Fingers pull this lever to drive the rod of a caulking gun. It swings 41.7 degrees on a 6 mm pivot pin through a frame hub 13.2 mm wide, and a second 6 mm pin, 10.5 mm above the pivot, pushes the drive plate with 1,500 N; both pins have 4 mm tails that are riveted over on the far side. The fingers lie from 40 to 120 mm below the pivot, so the hand pulls about 80 mm below it and should need no more than 140 N there before friction, a soft grip will be moulded over the finger length, the fixed handle's 8.6 mm front edge enters the trigger from behind at the end of the stroke, and 100,000 a year go to outdoor work.

The handle has to enter from behind and the hub has to sit between two supports, so the section is a channel, open at the back. It is pressed from 2 mm S355 and powder coated. Outside it is 18 mm wide, inside 14, which leaves 0.4 mm each side of the hub. The inner bend radius is 4 mm, two thicknesses.

The ratio is 80 / 10.5 = 7.6, so 1,500 N takes 197 N of the hand. That misses the 140 N by 57 N. No shape of this part can cure that: the brief fixes the push, the pin's height and the fingers' place, and these three set the pull. Nor is there room for a lower pin: at 7.4 mm above the pivot, which would bring the pull to 139 N, only 1.4 mm would be left between the two pins for the hub's wall.

So the lead engineer has to choose, before the press tool is ordered, which need gives way. With the fingers' middle 113 mm below the pivot the pull is 1,500 x 10.5 / 113 = 139 N, but the trigger and the fixed handle become 33 mm longer, and the swing must shrink to 29 degrees, so that the fingers travel no further than now, which costs 30% of the feed. With a push of 1,060 N the pull is 1,060 x 10.5 / 80 = 139 N and every part stays as it is, but the gun loses 29% of its thrust. The model below keeps to the brief's lengths.

As drawn, the pivot carries both forces, 1,697 N, half on each cheek. The far cheek has the smaller hole: 849 / (4 x 2) = 106 MPa in bearing, well under the steel's 355.

The pin holes, 6.1 mm in one cheek and 4.1 mm in the other, are pierced after forming so that they line up. They are plugged for the powder coat, which at 0.06 mm or more on the wall would close their 0.1 mm of play. The floor swells forward into a horn above the fingers and hooks forward at the tip, which gives the grip its shape from inside. Two 4 mm holes in the floor key it.

CAD program (FreeCAD, mm):

```python
"""Trigger."""

import math

import FreeCAD as App
import Part
from FreeCAD import Vector

KEY_D = 4
PIN_ARM = 10.5
TRIGGER_T, TRIGGER_W, TRIGGER_BEND_R = 2, 18, 4
FLOOR = [(-13, 26, 0), (-23, -18, 12), (-34, -29.5, 7), (-26, -40, 10), (-31, -80, 200), (-26, -119, 13), (-45, -135, 0)]
CHEEK = [(-34, -22, 0), (-18, -17, 10), (-6, 18, 7), (8.5, 17.5, 7), (8.5, -3, 18), (-3.5, -14.5, 20), (-11, -37, 60),
         (-17.2, -64, 100), (-17.2, -101, 30), (-22, -121, 18), (-33.5, -132.5, 2), (-45, -119, 0), (-45, -22, 0)]
TRIGGER_KEYS = (-55, -90)
RIVET_D = 6
RIVET_TAIL_D = 4
RIVET_PLAY = 0.1  # the holes are plugged for the powder coat, which would close it


def rounded_polygon(corners):
    """A wire through corners (x, z, radius)."""
    points = [Vector(x, 0, z) for x, z, _ in corners]
    bends = []  # start, middle and end of the arc at each corner
    for i, (_, _, radius) in enumerate(corners):
        point = points[i]
        if not radius:
            bends.append((point, point, point))
            continue
        back = (points[i - 1] - point).normalize()
        ahead = (points[(i + 1) % len(points)] - point).normalize()
        half = back.getAngle(ahead) / 2
        length = radius / math.tan(half)
        middle = point + (back + ahead).normalize() * (radius / math.sin(half) - radius)
        bends.append((point + back * length, middle, point + ahead * length))
    edges = []
    for i, (start, middle, end) in enumerate(bends):
        edges.append(Part.LineSegment(bends[i - 1][2], start).toShape())
        if corners[i][2]:
            edges.append(Part.Arc(start, middle, end).toShape())
    return Part.Wire(edges)


def trigger_form(inset=0):
    """The outside of the pressed channel, or with an inset of one sheet its inside."""
    back, top, bottom = 2 * TRIGGER_W, FLOOR[0][1], FLOOR[-1][1]
    outline = Part.Face(rounded_polygon([*FLOOR, (back, bottom, 0), (back, top, 0)]))
    if inset:
        outline = outline.makeOffset2D(-inset)
    side = TRIGGER_W / 2 - inset
    outline.translate(Vector(0, -side, 0))
    form = outline.extrude(Vector(0, 2 * side, 0))
    bends = []
    for edge in form.Edges:
        center = edge.CenterOfMass
        if abs(abs(center.y) - side) < 1e-4 and center.x < 0 and bottom + 3 < center.z < top - 3:
            bends.append(edge)
    return form.makeFillet(TRIGGER_BEND_R + TRIGGER_T - inset, bends)


def make_trigger():
    cheek = Part.Face(rounded_polygon(CHEEK))
    cheek.translate(Vector(0, -TRIGGER_W, 0))
    cheek = cheek.extrude(Vector(0, 2 * TRIGGER_W, 0))
    trigger = trigger_form().cut(trigger_form(TRIGGER_T)).common(cheek)
    for z in TRIGGER_KEYS:
        trigger = trigger.cut(Part.makeCylinder(KEY_D / 2, 2 * TRIGGER_W, Vector(0, 0, z), Vector(-1, 0, 0)))
    for diameter, side in ((RIVET_D, -1), (RIVET_TAIL_D, 1)):  # the rivets' shoulders bear on the far cheek
        for z in (0, PIN_ARM):
            rivet = Part.makeCylinder((diameter + RIVET_PLAY) / 2, TRIGGER_W, Vector(0, 0, z), Vector(0, side, 0))
            trigger = trigger.cut(rivet)
    return trigger.removeSplitter()


result = make_trigger()
Part.show(result)
```
